- One of two bearings, 98 mm apart, for the hand latch of a sliding conveyor carriage.
- Datum: axis of a 6 mm latch rod, lying along a vertical side plate, 9 mm off its face.
- A lever 14 wide sits on the rod's outboard side, from 36 below the axis to 24 above.
- A coil spring of 7 mm diameter stands on the side plate, 15 above the axis, and pushes the lever's tail outward with up to 12 N. It must not wander.
- At one bracket a 5 mm pawl passes into the side plate through a slot whose top is 10.7 below the axis. Lifted 20°, the pawl's heel must meet a stop face 7 mm from the axis, between 2 and 7 above it.
- The hand pulls with about 10 N.
- Wet, washed daily. 60 a year.

Forces are small, so the bracket is a folded U of 2 mm stainless 304, laser-cut and welded by its web to the side plate. With 2 mm of web on the plate, its outer face lies 7 mm from the rod's axis and is itself the pawl's stop.

The U is 24 mm wide. That leaves 20 between the ears, 3 mm clear on each side of the lever. The ears stand 15 mm off the plate, 6 past the axis, which leaves 2.85 mm of metal round the 6.3 mm rod holes. These are drilled in line after folding. The ears' outer corners are rounded to 3 mm because hands reach here.

The lower end stops 8 mm under the axis, above the slot, so the pawl swings freely beneath it. The upper end, at 27, covers the lever's tail. A 7.5 mm hole in the web, 15 above the axis, locates the spring.

The model, in FreeCAD:

```python
"""Latch bracket. The latch's pieces have their origin on the rod's axis."""

import math

import FreeCAD as App
import Part
from FreeCAD import Vector

PLAY = 0.3  # running play of the latch rod in its holes
CORNER = 3  # radius of cut corners that hands meet
LATCH_OFF = 9
LATCH_BRACKET_W, LATCH_BRACKET_DEPTH, LATCH_BRACKET_T, LATCH_BRACKET_Z = 24, 15, 2, (-8, 27)
LATCH_ROD_D = 6
SPRING_Z = 15
SPRING_SEAT = 7.5


def channel(width, height, t, bend):
    """Section of a folded U that stands on y = 0, by its outside sizes."""
    r = bend + t
    outer = width / 2
    inner = outer - t
    c = outer - r  # the bends' centres are at (-c, r) and (c, r)
    k = math.sqrt(0.5)

    def line(x1, y1, x2, y2):
        return Part.LineSegment(Vector(x1, y1, 0), Vector(x2, y2, 0)).toShape()

    def arc(x1, y1, xm, ym, x2, y2):
        return Part.Arc(Vector(x1, y1, 0), Vector(xm, ym, 0), Vector(x2, y2, 0)).toShape()

    return Part.Face(Part.Wire([
        line(-outer, height, -outer, r),
        arc(-outer, r, -c - r * k, r - r * k, -c, 0),
        line(-c, 0, c, 0),
        arc(c, 0, c + r * k, r - r * k, outer, r),
        line(outer, r, outer, height),
        line(outer, height, inner, height),
        line(inner, height, inner, r),
        arc(inner, r, c + bend * k, r - bend * k, c, t),
        line(c, t, -c, t),
        arc(-c, t, -c - bend * k, r - bend * k, -inner, r),
        line(-inner, r, -inner, height),
        line(-inner, height, -outer, height),
    ]))


section = channel(LATCH_BRACKET_W, LATCH_BRACKET_DEPTH, LATCH_BRACKET_T, LATCH_BRACKET_T)
section.Placement = App.Placement(Vector(0, LATCH_OFF, LATCH_BRACKET_Z[0]), App.Rotation(Vector(0, 0, 1), 180))
part = section.extrude(Vector(0, 0, LATCH_BRACKET_Z[1] - LATCH_BRACKET_Z[0]))

# free corners of the two flanges
corners = [
    e for e in part.Edges
    if abs(e.CenterOfMass.y - (LATCH_OFF - LATCH_BRACKET_DEPTH)) < 1e-3
    and abs(e.Length - LATCH_BRACKET_T) < 1e-3
]
part = part.makeFillet(CORNER, corners)

rod_hole = Part.makeCylinder(
    (LATCH_ROD_D + PLAY) / 2, 2 * LATCH_BRACKET_W, Vector(-LATCH_BRACKET_W, 0, 0), Vector(1, 0, 0)
)
spring_hole = Part.makeCylinder(SPRING_SEAT / 2, LATCH_OFF + 1, Vector(0, 0, SPRING_Z), Vector(0, 1, 0))

result = part.cut(rod_hole).cut(spring_hole)
Part.show(result)
```
